Stiffens the front edge of a gripper's deck, a 15 mm aluminium plate 636 mm wide, and carries a hose post and the ties of cables and hoses. Datum: the middle of the deck's top front edge; x across, z up; mm.

- Deck: M6 threads in its front edge at z −7.5, at x −289, −266, −90, 90 and 277.
- The hose post, 45 wide, stands on the beam's front and shares the screws at −289 and −266. A spiral hose may pull it with 50 N, 180 above the screws.
- An air cylinder passes below, 75 wide about x 0, with its top at z −72.5.
- Three anchor points for cable ties, M6, spread over the width below the deck.
- The gripper swings at up to 1.65 g when empty, in a damp hall.
- 400 a year.

A plate on edge is the cheapest stiffener here. It is 10 mm aluminium, laser-cut, with its holes drilled and tapped in a jig, then painted.

At 62 mm deep it has a second moment of 10 × 62³ / 12 = 199,000 mm⁴, as much as a strip of the deck 700 mm wide. It stays 10.5 mm above the air cylinder.

Its top is flush with the deck, so the five screws go into the middle of the deck's edge. The pair at the left is only 23 mm apart because it also clamps the hose post. The beam spreads the post's pull into the deck.

The lower corners are cut away obliquely over 60 mm, since bending is small near the ends. The three M6 threads for the ties go through the full 10 mm: two at z −42 and one at z −24.

The model, in FreeCAD:

```python
"""Beam, drawn lying flat: x is as in the brief, y is the brief's z, and the face against the deck lies on z = 0."""

import math
import FreeCAD as App
import Part
from FreeCAD import Vector

CLEAR = {3: 3.4, 4: 4.5, 5: 5.5, 6: 6.6, 8: 9, 10: 11, 12: 13.5, 16: 17.5, 20: 24, 24: 30}
DECK_T = 15
DECK_HALF = 318
BEAM_H, BEAM_T, BEAM_SCREWS = 62, 10, (-289, -266, -90, 90, 277)
BEAM_TIE_SCREWS = [(-204, -42), (121, -42), (216, -24)]  # anchors for cable ties


def rounded(corners):
    """A polygon of (x, y, corner radius)."""
    points, turns = [Vector(x, y, 0) for x, y, _ in corners], []
    for k, (point, (_, _, r)) in enumerate(zip(points, corners)):
        a = (points[k - 1] - point).normalize()
        b = (points[(k + 1) % len(points)] - point).normalize()
        half = math.acos(max(-1, a.dot(b))) / 2
        middle = point + (a + b).normalize() * (r / math.sin(half) - r)
        turns.append((point + a * (r / math.tan(half)), middle, point + b * (r / math.tan(half))))
    edges = []
    for k, (start, middle, end) in enumerate(turns):
        edges.append(Part.Arc(start, middle, end).toShape())
        edges.append(Part.LineSegment(end, turns[(k + 1) % len(turns)][0]).toShape())
    return Part.Face(Part.Wire(edges))


def drilled(places, d):
    """Cylinders that go right through the beam."""
    return [Part.makeCylinder(d / 2, BEAM_T + 2, Vector(x, y, -1)) for x, y in places]


BEAM_CUTS = drilled([(x, -DECK_T / 2) for x in BEAM_SCREWS], CLEAR[6])
BEAM_TIE_CUTS = drilled(BEAM_TIE_SCREWS, 6)

outline = [(-DECK_HALF, 0, 2), (-DECK_HALF, -20, 2), (60 - DECK_HALF, -BEAM_H, 4), (DECK_HALF - 60, -BEAM_H, 4), (DECK_HALF, -20, 2), (DECK_HALF, 0, 2)]

result = rounded(outline).extrude(Vector(0, 0, BEAM_T)).cut(BEAM_CUTS + BEAM_TIE_CUTS)
Part.show(result)
```
